Air enters each bellows of a soft robot arm through its lower neck, which has a 13 mm bore and is 4.5 mm long, with 1 mm of rubber under 0.5 mm of knit. A steel ring is crimped round the neck, 0.5 to 4 mm from its end. The neck stands on a metal floor 4 mm thick with a 10.2 mm hole. Below the floor, a ring-shaped hose fitting 10 mm across must seal against this part's end, 3 mm under the floor, held by a hollow M5 screw that enters 4.5 mm. Eighty a year are needed. Each joins neck, floor and fitting at 6 bar, and is fixed from below, where there is room for a spanner.

One turned piece does all three jobs, so no joint in the air's way depends on the floor. The upper end is a 13.4 mm spigot, 6 mm long, which stretches the neck by 0.4 mm. Its groove, 0.4 mm deep, lies under the crimped ring and locks the rubber.

Below it, a stud with an M10 × 0.75 thread passes the 4 mm floor and stands out by 3 mm. That takes a 2.5 mm thin nut and leaves 0.5 mm of stud proud, so the hose fitting seals on the stud and not on the nut. The fine thread gives three turns in that nut; a standard M10 thread would give fewer than two. A relief groove lets the shoulder sit flat on the floor.

The cap is round and has no flats, so by itself it can turn with the thin nut and twist the rubber neck. Run the nut on by hand, then put an M5 screw in the bore and lock it with an M5 nut against the stud's end. A 12 mm tube spanner over both tightens the thin nut, while a key through the tube holds the screw and so the cap. The screw then comes out again.

The bore has an M5 thread for the first 6 mm and runs on at 4.2 mm as the air way. 6061 bar turns and threads cleanly.

The part in build123d (millimetres):

```python
"""Port cap."""

from collections import namedtuple
from build123d import *

LEAD, RELIEF = 0.5, 1.2  # lead-in of bores and spigots, and the groove behind a small thread
RIB_T = 4
PLATE_T = 8.5
NECK_D = 16
KNIT_T = 0.5
RUBBER_T = 1
MOUTH_L = RIB_T + KNIT_T  # length of the neck, which is sunk this deep into a plate of PLATE_T; the rest is the floor
WIDE_BORE = NECK_D - 2 * (KNIT_T + RUBBER_T)
CAP_STRETCH = 0.4
STUD_D = 10
NIPPLE = 3
CRIMP_Z = (1.4, 3)
CRIMP_DEPTH = 0.4
DOWN = (Align.CENTER, Align.CENTER, Align.MAX)
COARSE = {2: 0.4, 3: 0.5, 4: 0.7, 5: 0.8, 6: 1, 8: 1.25}
Holes = namedtuple("Holes", "at d depth thread sink ream", defaults=(0, 0, False))  # at: mouths, with z out of the work; thread: its depth


def mouth(x, y, z, out=(0, 0, 1)):
    return Plane(origin=(x, y, z), z_dir=out)


def cut_holes(*sets):
    """Cuts sets of holes into the piece that is being built."""
    for holes in sets:
        with Locations(*holes.at):
            if holes.thread:
                Cylinder(holes.d / 2, holes.thread, align=DOWN, mode=Mode.SUBTRACT)
            if holes.depth > holes.thread:
                Cylinder((holes.d - COARSE[holes.d] if holes.thread else holes.d) / 2, holes.depth, align=DOWN, mode=Mode.SUBTRACT)
            if holes.sink:
                Cone(holes.d / 2, holes.sink / 2, (holes.sink - holes.d) / 2, align=DOWN, mode=Mode.SUBTRACT)


def turned(profile, mode=Mode.ADD):
    """Revolves a closed list of (radius, z)."""
    with BuildSketch(Plane.XZ) as section:
        with BuildLine():
            Polyline(*profile, close=True)
        make_face()
    revolve(section.sketch, axis=Axis.Z, mode=mode)


def cap_profile(d, top):
    """The spigot on which rubber and knit are crimped, with its groove."""
    r, (low, high) = d / 2, CRIMP_Z
    return [(r, 0), (r, low), (r - CRIMP_DEPTH, low), (r - CRIMP_DEPTH, high), (r, high), (r, top - 1), (r - 1, top), (0, top)]


PORT_CAP_D = WIDE_BORE + CAP_STRETCH
STUD_L = PLATE_T - MOUTH_L + NIPPLE
PORT_CAP_PROFILE = [(0, -STUD_L), (STUD_D / 2 - LEAD, -STUD_L), (STUD_D / 2, LEAD - STUD_L), (STUD_D / 2, -RELIEF), (4.5, -RELIEF), (4.5, 0),
                    *cap_profile(PORT_CAP_D, 6)]
PORT_CAP_HOLES = [Holes([mouth(0, 0, -STUD_L, (0, 0, -1))], 5, STUD_L + 6, 6)]

with BuildPart() as cap:
    turned(PORT_CAP_PROFILE)
    cut_holes(*PORT_CAP_HOLES)

result = cap.part
```
